Design the front half of a toy robot's forearm, in the season's colour. The child twists it up to 45 degrees each way, and it must stay put. x runs along the forearm, y across, z forward; the halves meet at z 0.

- Elbow: a neck 14.2 across from x 15 to 18.2, with an O-ring (12 inside, 1.5 cord) in a groove 12 across, centred at x 16.7. Behind it is a collar 17.6 across up to x 19.7. Two lugs on the collar reach radius 10.2 and span 10 degrees either side of the ±y directions.
- Fist: a neck 16.8 square, corners rounded by 6, centred at y −1.5. An 18.2 mm flange leaves a gap from x 49.6 to 52.2. The fist must not turn.
- Back half: tapping screws of 2.6 mm from behind at x 28 and 40, y −1.

Allow 20 N sideways at the fist. 200,000 a year.

The two halves close round both necks, so elbow and fist need no fasteners of their own. At the elbow a 2.5 mm end wall sits in front of the collar. Its bore is 14.6 mm, which squeezes the O-ring's 1.5 mm cord to 1.3 mm. That friction holds the twist.

A block inside spans 70 degrees, centred on the front. Each lug's edge stands 10 degrees from the y direction and the block begins at 55, which leaves the 45 degrees asked for.

At the wrist a 2 mm wall fills the gap behind the fist's shoulder. Its opening is a rounded square with 0.1 mm of play, so the fist can't turn.

The shell is coloured ABS, injection moulded, with 1.4 mm walls that draw straight forward. Two bosses with 2.15 mm pilot holes take the screws, and short stepped lips line up the seam beside the first and beyond the second. Side knobs, engraved lines and a raised, slotted plate come from the mould.

The model, in build123d:

```python
"""Fist arm front."""

import functools
import math
from bisect import bisect
from itertools import accumulate
from build123d import *

SIDE = Plane.YZ  # across and forward; its normal points along the forearm, toward the fist
WALL = 1.4
DRAFT = 0.6
SKIN_DRAFT = 1.5
PLAY = 0.1
LAP_LAND, LAP_LIP, LAP_H = 0.72, (0.78, 1.36), 0.8  # the stepped seam of two shells: the skin that stays, the lip from and to under the skin, and its height
LINE_W, LINE_DEPTH, DOT_D = 1, 0.35, 2.4  # panel lines and dimples
PILOT_D, CLEAR_D, BOSS_D, WELL_D, TOWER_D = 2.15, 2.8, 5.4, 5.4, 8
SPIGOT, SEAT = 1, 2.5  # the boss enters the tower so far; the screw's head sits so far behind the joint
ELBOW = 15
JOURNAL_R = 7.1
JOURNAL_L = 3.2
COLLAR_R = 8.8
COLLAR_T = 1.5
STOP_HALF = 10
TWIST = 45
FIST_ARM = [(ELBOW - 0.5, -12, 12, -12, 12, 2), (20, -15.8, 14.3, -14.3, 14.3, 2.1), (25, -16.5, 14.8, -13.6, 13.6, 2.3), (32, -19.5, 16.5, -13.4, 13.4, 2.5),
            (41, -18.6, 16, -13.2, 13.2, 2.6), (47, -16.4, 13.4, -12.2, 12.2, 2.5), (53, -13.4, 10.4, -10.6, 10.6, 2.3)]
FIST_WRIST, FIST_Y = 52, -1.5
FIST_KNOBS = [(37, -17.4, 4.2), (34.5, 14.4, 4.2), (39, 14, 4.2)]
FIST_PLATE = [(25.6, -8.8), (25.6, 8.2), (45, 1.8), (45, -1.8)]
FIST_LINES = [((30, -4), (30, 3.6)), ((33, -3.2), (33, 2.9)), ((36, -2.4), (36, 2.1))]
FIST_RINGS, FIST_DIMPLES, FIST_SEAMS = (23.2,), [(18.8, 0.5), (19.6, 10.4), (19.6, -11.6)], [[(28, 11.6), (42, 11.2), (48, 7.6)], [(28, -13.4), (42, -14), (48, -10.6)]]
FIST_SCREWS, FIST_LAPS = [(28, -1), (40, -1)], [(26.2, 29.8, -25, 25), (44, 49, -25, 25)]
FIST_PLACE = Location((FIST_WRIST, FIST_Y, 0), (-90, 0, 0))
FIST_NECK = 8.4
WRIST_WALL = 2


def section(x, y0, y1, z0, z1, n, mid, slope, side):
    """The outline across X at x: y0 to y1 wide at height mid, z0 to z1 high. n: 2 an ellipse, 3 full. Both halves lean in from mid by slope, the draft."""
    y, half, edges = (y0 + y1) / 2, (y1 - y0) / 2, []
    for high in (z1 - mid, z0 - mid):
        lean = min(slope * abs(high), 0.6 * half)
        turns = [k * math.pi / 400 for k in range(401)]
        rise = [abs(math.sin(t)) ** (2 / n) if 0 < k < 400 else 0 for k, t in enumerate(turns)]
        fine = [Vector(x, y + (half - lean * r) * math.copysign(abs(math.cos(t)) ** (2 / n), math.cos(t)), mid + high * r) for t, r in zip(turns, rise)]
        run = [0, *accumulate((b - a).length for a, b in zip(fine, fine[1:]))]
        spots = [(bisect(run, s := run[-1] * k / 12) - 1, s) for k in range(1, 12)]
        points = [fine[0], *(fine[i] + (fine[i + 1] - fine[i]) * ((s - run[i]) / (run[i + 1] - run[i])) for i, s in spots), fine[-1]]
        ways = [Vector(0, -lean, way * high).normalized() * (run[-1] / 12) for way in (1, -1)]
        edges.append(Edge.make_spline(points, ways, parameters=list(range(13)), scale=False))
    return Wire([edges[side < 0], Edge.make_line((x, y0, mid), (x, y1, mid))] if side else edges)


def domed(row, depth):
    """Rows that close an end over that depth."""
    x, y0, y1, z0, z1, n = row
    y = (y0 + y1) / 2
    return [(x + depth * (1 - math.sqrt(1 - f * f)), y + (y0 - y) * f, y + (y1 - y) * f, z0 * f, z1 * f, n) for f in (0.1, 0.2, 0.3, 0.4, 0.5, 0.6, 0.7, 0.8, 0.87, 0.93, 0.97, 1)]


def even(rows, count=20):
    """Rows at even steps, on curves that pass through the given ones and never overshoot them."""
    steps = [math.hypot(b[0] - a[0], max(abs(v - u) for u, v in zip(a[1:5], b[1:5]))) for a, b in zip(rows, rows[1:])]
    rates = [[(v - u) / h for u, v in zip(a, b)] for a, b, h in zip(rows, rows[1:], steps)]
    slopes = [rates[0], *([2 * p * q / (p + q) if p * q > 0 else 0 for p, q in zip(a, b)] for a, b in zip(rates, rates[1:])), rates[-1]]
    out = []
    for i in range(count):
        s, k = i * sum(steps) / (count - 1), 0
        while k < len(steps) - 1 and s > steps[k]:
            s, k = s - steps[k], k + 1
        t, h = s / steps[k], steps[k]
        out.append([(1 + 2 * t) * (1 - t) ** 2 * a + t * (1 - t) ** 2 * h * p + t * t * (3 - 2 * t) * b + t * t * (t - 1) * h * q for a, b, p, q in zip(rows[k], rows[k + 1], slopes[k], slopes[k + 1])])
    return out


@functools.cache
def sculpt(rows, side, wall, ends):
    near = lambda table, k: (table[max(k - 1, 0)], table[min(k + 1, len(table) - 1)])
    rows = [(r[0], *(r[i] + wall * math.hypot(1, (b[i] - a[i]) / (b[0] - a[0])) * (1 if i % 2 else -1) for i in range(1, 5)), r[5]) for k, r in enumerate(rows) for a, b in [near(rows, k)]]
    for way, depth in zip((1, -1), ends):
        first, *rest = rows[::way]
        first = (first[0] + way * (wall if depth else -abs(wall) / 2), *first[1:])
        rows = ((domed(first, way * (depth - wall)) if depth else [first]) + rest)[::way]
    rows = even(rows)
    steep = [min(math.hypot(1, max(abs(b[1] - a[1]), abs(b[2] - a[2])) / (b[0] - a[0])), 4) for k in range(len(rows)) for a, b in [near(rows, k)]]
    return Solid.make_loft([section(*r, -side * max(wall, 0) * 0.4, math.tan(math.radians(SKIN_DRAFT)) * s, side) for r, s in zip(rows, steep)])


def body(rows, side=0, wall=0.0, ends=(0, 0), at=Plane.XY):
    """A smooth solid along X through rows (x, y0, y1, z0, z1, n). side: 1 or -1 gives the half above or below z = 0.
    wall: the room that far inside, which runs past open ends and the parting; negative, a skin that far outside. ends: depth of the dome that closes each end."""
    return at.location * sculpt(tuple(rows), side, wall, ends)


def rect(x0, x1, y0, y1):
    return [(x0, y0), (x1, y0), (x1, y1), (x0, y1)]


def strip(a, b, width, way=1):
    """The corners of a bar from a to b; way -1 gives its mirror image."""
    k = width / 2 / math.dist(a, b)
    dx, dy = (b[1] - a[1]) * k, (a[0] - b[0]) * k
    return [(way * (p[0] + s * dx), p[1] + s * dy) for p, s in ((a, 1), (b, 1), (b, -1), (a, -1))]


def prism(points, plane, start, end, radius=0.0, grow=0.0, taper=0.0):
    """An outline with rounded corners, drawn along the plane's normal from start to end; it narrows by taper, or widens if that is negative."""
    if taper < 0:
        start, end, grow, taper = end, start, grow - abs(end - start) * math.tan(math.radians(taper)), -taper
    area = sum(a[0] * b[1] - b[0] * a[1] for a, b in zip(points, [*points[1:], points[0]]))
    with BuildSketch() as outline:
        Polygon(*(points if area > 0 else points[::-1]), align=None)
        if grow:
            offset(amount=grow, kind=Kind.INTERSECTION)
        if radius:
            fillet(outline.vertices(), radius)
    face, way = plane.offset(start).location * outline.face(), plane.z_dir * (end - start)
    face = face if face.normal_at().dot(way) > 0 else -face
    return Solid.extrude_taper(face, way, taper) if taper else Solid.extrude(face, way)


def post(plane, at, start, end, d, taper=0.0):
    """A round pin, boss or hole along the plane's normal: d across at start, narrowing by taper toward end."""
    foot = Plane(plane.from_local_coords((*at, start)), plane.x_dir, plane.z_dir * math.copysign(1, end - start))
    if not taper:
        return Solid.make_cylinder(d / 2, abs(end - start), foot)
    return Solid.make_cone(d / 2, d / 2 - abs(end - start) * math.tan(math.radians(taper)), abs(end - start), foot)


def tube(plane, at, tip, root, d, bore):
    """A hollow boss, with draft from its tip to its root."""
    return post(plane, at, tip, root, d, -DRAFT) - post(plane, at, tip, root, bore, DRAFT)


def turned(profile, plane=Plane.XY, at=(0, 0), start=0, arc=360):
    """A body of revolution about the plane's normal, from (radius, height) corners; a third number rounds that corner."""
    with BuildPart() as part:
        with BuildSketch(Plane.XZ) as outline:
            Polygon(*(p[:2] for p in profile), align=None)
            for r, z, radius in (p for p in profile if len(p) > 2):
                fillet(outline.vertices().sort_by_distance((r, z, 0))[0], radius)
        revolve(axis=Axis.Z, revolution_arc=arc)
    return plane.location * Location((*at, 0), start) * part.part.solid()


def beyond(plane, side, axis, at, way):
    """All that lies past a face across the plane's X or Y (axis 0 or 1), toward way; the face leans for the draft of the half on that side."""
    ends = [(at - way * z * math.tan(math.radians(SKIN_DRAFT)), z * side) for z in (-3, 60)]
    return plane.location * prism([*ends, (at + way * 60, 60 * side), (at + way * 60, -3 * side)], Plane.YZ if axis else Plane.XZ, -250, 250)


def common(solid, *tools):
    """What a body shares with any of the tools."""
    return (solid & Compound(list(tools))).solids()


def screw_posts(plane, side, places, joint, far):
    """The bosses of a front half (side 1), or the towers of a back half, which meet at joint."""
    if side > 0:
        return [tube(plane, at, joint - SPIGOT, far, BOSS_D, PILOT_D) for at in places]
    return [post(plane, at, joint, joint - far, TOWER_D, -DRAFT) for at in places]


def screw_wells(plane, places, joint):
    """Through a tower: the socket for the boss, the screw's hole and the well for its head."""
    return [turned([(0, joint + 0.1), (BOSS_D / 2 + PLAY, joint + 0.1), (BOSS_D / 2 + PLAY, joint - SPIGOT), (CLEAR_D / 2, joint - SPIGOT), (CLEAR_D / 2, joint - SEAT),
                    (WELL_D / 2, joint - SEAT), (WELL_D / 2 + 0.45, joint - 42), (0, joint - 42)], plane, at) for at in places]


def seam(form, plane, zones, depths, height, grow=0.0):
    """The band between two depths under the skin, within the zones, from the parting so far into the back half."""
    def deeper(depth, height, grow):
        outline = Compound(form(-1, depth).intersect(plane.location * Face.make_rect(900, 900)).faces())
        within = [plane.location * Face(Wire.make_polygon(rect(x0 - grow, x1 + grow, y0 - grow, y1 + grow))) for x0, x1, y0, y1 in zones]
        return [Solid.extrude(face, plane.z_dir * -height) for zone in within for face in outline.intersect(zone).faces()]
    return (Part() + deeper(depths[0], height, grow) - deeper(depths[1], height + 1, grow + 1)).solids()


def rebate(form, plane, zones, more=0.0):
    """In a back half, for the lip of the front half."""
    return seam(form, plane, zones, (LAP_LAND - more, WALL + 0.5), LAP_H + PLAY + more, 2 * PLAY + more)


def engraving(marks, floor):
    """What the marks take out of a skin, down to the body that is their floor."""
    return (Part() + marks - floor).solids()


def half_shell(form, plane, side, screws=(), joint=0, ribs=(), laps=()):
    """One half of a hollow body, with its screw posts, ribs and stepped seam. form(side, wall) gives the outside, or the room."""
    with BuildPart() as room:
        add(form(side, WALL))
        for feature in [*screw_posts(plane, side, screws, joint, 42), *ribs]:
            add(feature, mode=Mode.SUBTRACT)
    with BuildPart() as shell:
        add(form(side))
        add(room.part, mode=Mode.SUBTRACT)
        if laps and side > 0:
            add(seam(form, plane, laps, LAP_LIP, LAP_H))
        elif laps:
            add(rebate(form, plane, laps), mode=Mode.SUBTRACT)
        if screws and (joint < SPIGOT if side > 0 else joint > 0):
            add(screw_posts(plane, side, screws, joint, 1 + joint))
        if screws and side < 0:
            add(screw_wells(plane, screws, joint), mode=Mode.SUBTRACT)
    return shell.part


def about_arm(profile, start=0, arc=360, y=0):
    """A body of revolution about the forearm's axis; angles count from +Y toward +Z."""
    return turned(profile, SIDE, (y, 0), start, arc)


def arm_marks(side, rings, dimples, seams):
    lines = [*(rect(x - LINE_W / 2, x + LINE_W / 2, -25, 25) for x in rings), *(strip(a, b, LINE_W) for line in seams for a, b in zip(line, line[1:]))]
    dots = [*((at, DOT_D) for at in dimples), *((at, LINE_W + 0.2) for line in seams for at in line)]
    return [*(prism(line, Plane.XY, -side, 20 * side) for line in lines), *(post(Plane.XY, at, side, 20 * side, d) for at, d in dots)]


def forearm_form(rows, wrist, end_wall, knobs, plate, slots, marks, side, wall):
    with BuildPart() as form:
        add(body(rows, side, wall))
        if not wall:
            add(engraving(arm_marks(side, *marks), body(rows, side, LINE_DEPTH)), mode=Mode.SUBTRACT)
        thick = wall / WALL
        add(beyond(Plane.XY, side, 0, ELBOW + 0.2 + thick * (JOURNAL_L - 0.7), -1), mode=Mode.SUBTRACT)
        add(beyond(Plane.XY, side, 0, wrist - thick * end_wall, 1), mode=Mode.SUBTRACT)
        for x, y, r in knobs:
            r, high, low = r - wall, side * (6.5 - wall), -side * wall * 0.4
            add(turned([(0, low), (r, low), (r - 0.3, high, r - 1.2), (0, high)], at=(x, y), start=-math.copysign(90, y)))
        if side > 0 and not wall:
            add(common(body(rows, 1, -1.4), prism(plate, Plane.XY, 5, 20, 0.8, 0.6).cut(*(prism(slot, Plane.XY, 4, 21) for slot in slots))))
    return form.part


def fist_arm_form(side, wall=0.0):
    slots = [strip(a, b, LINE_W) for a, b in FIST_LINES]
    return forearm_form(FIST_ARM, FIST_WRIST, WRIST_WALL, FIST_KNOBS, FIST_PLATE, slots, (FIST_RINGS, FIST_DIMPLES, FIST_SEAMS), side, wall)


def forearm_half(form, side, screws, laps):
    """X is the forearm's axis, Z its front. The bore squeezes the O-ring, and the block behind it ends the twist."""
    end, free = ELBOW + JOURNAL_L, TWIST + STOP_HALF
    stop = about_arm([(COLLAR_R + 0.3, end - 1), (20, end - 1), (20, end + COLLAR_T), (COLLAR_R + 0.3, end + COLLAR_T)], (0 if side > 0 else 180) + free, 180 - 2 * free)
    with BuildPart() as half:
        add(half_shell(form, Plane.XY, side, screws, 0, [stop], laps))
        add(post(SIDE, (0, 0), ELBOW - 1, end + 0.5, 2 * JOURNAL_R + 0.4), mode=Mode.SUBTRACT)
    return half.part


def fist_neck(start, end, grow=0.0):
    """A rounded square, which can't turn in the wrist."""
    return prism(rect(-FIST_NECK, FIST_NECK, -FIST_NECK, FIST_NECK), SIDE, start, end, 6 + grow, grow)


side = 1

with BuildPart() as half:
    add(forearm_half(fist_arm_form, side, FIST_SCREWS, FIST_LAPS))
    add(FIST_PLACE * fist_neck(-4, 1, PLAY), mode=Mode.SUBTRACT)

result = half.part
```
